Eight of these hold the plates of a toy spider apart and join them to its sides, 800,000 a year. Children of six press them in and pull them out by hand.

Measured from the block's centre:
- Two flat pieces face each other, with inner faces at ±6 mm on one axis. The block holds both through holes on that axis: 6 mm thick, bore 6.4 mm, recess 7.8 mm wide and 2 mm deep at each face.
- Square to that axis, other pieces lie against two opposite sides, also at ±6 mm. Each is held by a double-ended pin with a 6.45 mm shank. The pin's 7.1 mm collar sinks 2 mm into the block, its lips catch 4 mm below the face, and its tip ends at 5.9 mm.
- A further pin hole on a third side is wanted for other toys.
- Nothing may stand out past the far face of a flat piece.
- A hand may put 25 N on one block.

The faces at ±6 mm fix a 12 mm cube. Two opposite pegs hold the flat pieces, one pin hole runs right through, and a third enters from the side.

The fourth side has a 4 × 9.6 mm window, 8 mm deep. It hollows the cube and leaves 4 mm of wall at each pin hole: 2 mm of recess and 2 mm of bore. A pin's lips therefore catch inside just as they do in a flat piece, as long as they look along the window's 9.6 mm. Turned a quarter, a lip finds no ledge where the next hole's bore has cut it away. The recesses taper from 7.8 to 7.3 mm, which keeps 0.5 mm of wall between neighbouring recesses and still passes the 7.1 mm collar. Behind the recesses the bores run into each other, so the third hole takes a pin only while the through hole is empty.

Each peg is a 6.45 mm tube with a 4.5 mm hollow, slit into two tongues so that it closes into the 6.4 mm bore without play. The slit widens from 2.2 to 4.2 mm near the root, which softens the tongues for a child's thumb. The lips catch by 0.3 mm, with a 45° ramp for pulling out.

Acetal stands the repeated bending. The block is injection moulded with four slides.

The part in FreeCAD (millimetres):

```python
"""Connector block."""

import FreeCAD as App
import Part
from FreeCAD import Vector
from math import radians, tan

PITCH = 12
THICK = 6
BORE_D = 6.4
RECESS_D = 7.8
RECESS_DEPTH = 2
LEAD_IN = 0.2
DRAFT = 0.5
POCKET_R = 0.4
GRIP_D = 6.45  # takes up the play in the pin hole; the lips do the holding
END_PLAY = 0.3  # of running pins
GAP = END_PLAY / 3
HOLLOW_D = 4.5
LIP_D = 7
LIP_LAND = 0.2
LIP_ARC = 56
PEG_FLANK = 45  # degrees from the axis, on the side that catches
TIP_CHAMFER = 0.3
TIP_BACK = 0.1
SLIT = 2.2
THROAT = 4.2  # the slit widens below the lips, so that a child's thumb pushes a peg home
THROAT_R = 1
THROAT_END = 2.2  # from the far face of the piece that the lips catch
CUBE = PITCH
CUBE_R = 0.3
WINDOW_LENGTH = 9.6
WINDOW_WIDTH = CUBE - 2 * (THICK - RECESS_DEPTH)
WINDOW_R = 0.6
CUBE_POCKET = 10
CUBE_POCKET_DEPTH = 0.5
CUBE_LEDGE_D = 7.3  # a block's recesses taper, to leave a wall between them
CUBE_RING_D = 9.6
SIDES = (-1, 1)

ORIGIN = Vector(0, 0, 0)
X, Y, Z = Vector(1, 0, 0), Vector(0, 1, 0), Vector(0, 0, 1)


def revolved(points, angle=360):
    """A profile of (radius, height) points, turned about z from the +y side."""
    outline = [Vector(0, r, z) for r, z in points]
    return Part.Face(Part.makePolygon(outline + outline[:1])).revolve(ORIGIN, Z, angle)


def rounded_rectangle(width, length, radius, z=0):
    """A wire around the z axis, with its width along x and its length along y."""
    x, y = width / 2 - radius, length / 2 - radius
    centres = ((x, y), (-x, y), (-x, -y), (x, -y))
    corners = [Part.makeCircle(radius, Vector(cx, cy, z), Z, 90 * i, 90 * i + 90) for i, (cx, cy) in enumerate(centres)]
    edges = []
    for corner, following in zip(corners, corners[1:] + corners[:1]):
        start = corner.valueAt(corner.LastParameter)
        end = following.valueAt(following.FirstParameter)
        edges += [corner, Part.makeLine(start, end)]
    return Part.Wire(edges)


def pin_hole(depth, ledge_d):
    """The kit's hole from a face at z = 0 downward: a recess for lips and collars, then the bore."""
    return revolved([(0, 0), (0, -depth), (BORE_D / 2, -depth), (BORE_D / 2, -RECESS_DEPTH), (ledge_d / 2, -RECESS_DEPTH), (RECESS_D / 2, -LEAD_IN), (RECESS_D / 2 + LEAD_IN, 0)])


def snap_end(shank_d):
    """A shank along +z through a flat piece, with a ramped lip that catches in its recess."""
    catch, tip = THICK - RECESS_DEPTH, THICK - TIP_BACK
    foot, crest = (catch + (d - BORE_D) / 2 / tan(radians(PEG_FLANK)) for d in (shank_d, LIP_D))
    nose, root = tip - TIP_CHAMFER, shank_d / 2 - TIP_CHAMFER
    shank = revolved([(0, 0), (shank_d / 2, 0), (shank_d / 2, nose), (root, tip), (0, tip)])
    # Two narrow lips, which pass the bore when the tongues give
    lip = revolved([(root, foot), (shank_d / 2, foot), (LIP_D / 2, crest), (LIP_D / 2, crest + LIP_LAND), (shank_d / 2, nose), (root, nose)], LIP_ARC)
    lips = [lip.rotated(ORIGIN, Z, -90 * side - LIP_ARC / 2) for side in SIDES]
    return shank.fuse(lips).removeSplitter()


def slit():
    """The slit, through along y, that parts a shank into two tongues; a throat at its bottom makes them softer."""
    height = THICK - THROAT_END
    throat = Part.Face(rounded_rectangle(THROAT, height, THROAT_R, -RECESS_D / 2)).extrude(Vector(0, 0, RECESS_D))
    throat = throat.rotated(ORIGIN, X, 90).translated(Vector(0, 0, height / 2))
    slot = Part.makeBox(SLIT, RECESS_D, THICK - THROAT_R, Vector(-SLIT / 2, -RECESS_D / 2, THROAT_R))
    return throat.fuse(slot).removeSplitter()


def hollow(mouth, bottom):
    """The drafted core of a pin, from its mouth to its bottom along z."""
    bottom_r = HOLLOW_D / 2 - (mouth - bottom) * tan(radians(DRAFT))
    return revolved([(0, bottom), (bottom_r, bottom), (HOLLOW_D / 2, mouth), (0, mouth)])


def corner_pockets():
    """Four shallow pockets around a pin hole, from a face at z = 0 downward."""
    inner = CUBE_POCKET / 4
    size = CUBE_POCKET / 2 - inner
    corner = Part.makeBox(size, size, CUBE_POCKET_DEPTH, Vector(inner, inner, -CUBE_POCKET_DEPTH))
    corner = corner.cut(Part.makeCylinder(CUBE_RING_D / 2, CUBE_POCKET_DEPTH, Vector(0, 0, -CUBE_POCKET_DEPTH)))
    upright = [e for e in corner.Edges if e.BoundBox.ZLength > CUBE_POCKET_DEPTH / 2]
    corner = corner.makeFillet(POCKET_R / 2, upright)
    return [corner.rotated(ORIGIN, Z, angle) for angle in (0, 90, 180, 270)]


def cube():
    """A pin hole right through along y, a third at +x, and at -x the window that hollows it; the pegs will stand along z."""
    faces = [App.Placement(way * (CUBE / 2), App.Rotation(Z.cross(way), Z, way)) for way in (X, Y, -Y)]
    body = Part.makeBox(CUBE, CUBE, CUBE, Vector(-CUBE / 2, -CUBE / 2, -CUBE / 2))
    body = body.makeFillet(CUBE_R, body.Edges)

    depth = (CUBE + WINDOW_WIDTH) / 2
    inset = depth * tan(radians(DRAFT))
    window = Part.makeLoft([
        rounded_rectangle(WINDOW_WIDTH, WINDOW_LENGTH, WINDOW_R),
        rounded_rectangle(WINDOW_WIDTH - 2 * inset, WINDOW_LENGTH - 2 * inset, WINDOW_R - inset, depth),
    ], True, True)
    window_seat = App.Placement(Vector(-CUBE / 2, 0, 0), App.Rotation(Y, Z, X))
    body = body.cut(window.transformed(window_seat.toMatrix()))

    pockets = corner_pockets()
    body = body.cut([pocket.transformed(face.toMatrix()) for face in faces for pocket in pockets])
    hole = cube_hole()
    body = body.cut([hole.transformed(face.toMatrix()) for face in faces])
    return body.removeSplitter()


def cube_hole():
    return pin_hole(THICK - RECESS_DEPTH + GAP, CUBE_LEDGE_D)


def peg_seat(side):
    """Where a peg stands on the cube's +z or -z face, with its lips looking along y."""
    return App.Placement(Vector(0, 0, side * CUBE / 2), App.Rotation(Y, Vector(-side, 0, 0), Vector(0, 0, side)))


peg = snap_end(GRIP_D).cut(hollow(THICK, 0)).cut(slit()).removeSplitter()
block = cube().fuse([peg.transformed(peg_seat(side).toMatrix()) for side in SIDES])

result = block.removeSplitter()
Part.show(result)
```
